- One of a pair that closes a pedal's heel jaw; this is the outboard one.
- Datum: the jaw's pivot axis, mid-width.
- Arbor: a 6 mm sleeve on the axis.
- Room: 3.5 to 15.5 mm outboard, and 6 mm all round from the axis, narrowing to 5.5 mm at the outboard end; only the two ends may reach further.
- Front end presses up on a fixed ledge about 10 mm ahead of the axis, 14.2 mm outboard, sloping 30 degrees.
- Rear end presses up on an adjuster plate 8.6 mm behind the axis, 4.8 mm outboard.
- Torque: about 0.38 N m with the jaw shut at the lightest setting, and 1.5 N m with it open at the hardest. Between the two the spring is wound 27 degrees further.
- Cycled at each step in and out; damp and salt.
- 100,000 a year.

From 0.38 to 1.5 N m in 27 degrees is a rate of about 42 N mm per degree, in only 12 mm of length. Square wire helps: at 2 mm it is 1.7 times as stiff as round wire of the same width.

Four coils of 8.5 mm mean diameter, plus the 14 degrees to the tail, give that rate. Full torque comes at 36 degrees. Stress inside the coil is then about 1,350 MPa, against 1,400 allowed for SiCr wire of 2,000 MPa. That is close, so the wind must not be exceeded.

The coil's bore is 6.5 mm and shrinks to about 6.3 mm when wound, still wider than the 6 mm sleeve it rests on. A 2.3 mm pitch leaves room for the wire, which thickens on its inside as it is coiled. Straight ends of 10.3 and 8.6 mm reach the ledge and the plate.

The program draws the spring as it is coiled, with 1,454 degrees of wrap. In place, with the jaw shut and the adjuster plate 0.5 mm past its lightest setting, it is wound to 1,470. Those 16 degrees are 9 for the 0.38 N m, 4 for the plate's 0.5 mm and 3 for the coil's play on the sleeve. Coiled to its fitted shape it would be slack there, and would reach only about 0.84 N m of the 1.5.

After coiling it is stress relieved, nickel plated and baked.

The part in CadQuery (millimetres):

```python
"""Outer spring, as it is coiled; in place with the jaw shut, it is wound 16 degrees further.

The origin is the datum, but the part is drawn upside down: x to the rear, y outboard, z down.
"""

from math import cos, radians, sin
import cadquery as cq

WIRE, COIL_R, COIL_PITCH, COILS = 2, 4.25, 2.3, 4  # SiCr wire of 2000 MPa; the pitch leaves room for the wire to thicken inside
TAIL_Y, TAIL_L, TAIL_RISE = 14.2, 10.3, 30
LEG_L, PRELOAD = 8.6, 16  # the leg is drawn in place; the tail must be wound this far to lie on its ledge
FREE_RISE = TAIL_RISE - PRELOAD
WRAP = 360 * COILS + FREE_RISE
LEG_Y = TAIL_Y - COIL_PITCH * WRAP / 360

start = cq.Plane((0, TAIL_Y, 0), xDir=(-sin(radians(FREE_RISE)), 0, -cos(radians(FREE_RISE))), normal=(0, -1, 0))
steps = 4 * COILS
rise = (TAIL_Y - LEG_Y) / steps
arc = (
    cq.Workplane("XZ")
    .center(COIL_R, 0)
    .rect(WIRE, WIRE)
    .sweep(cq.Wire.makeHelix(COIL_PITCH, rise, COIL_R), isFrenet=True)
    .solids()
    .val()
)
arcs = [
    arc.moved(start.location * cq.Location((0, 0, k * rise), (0, 0, 1), k * WRAP / steps))
    for k in range(steps)
]

# The tail and the leg each share a whole face with their end of the coil
first, last = cq.Workplane(obj=arcs[0]), cq.Workplane(obj=arcs[-1])
tail = first.faces("%PLANE").faces(">Y").val()
leg = last.faces("%PLANE").faces("<Y").val()
first = first.union(cq.Solid.extrudeLinear(tail, start.yDir * -TAIL_L), glue=True)
last = last.union(cq.Solid.extrudeLinear(leg, cq.Vector(LEG_L, 0, 0)), glue=True)

part = first.union(cq.Workplane().newObject([*arcs[1:-1], last.solids().val()]))

result = part.solids()
```
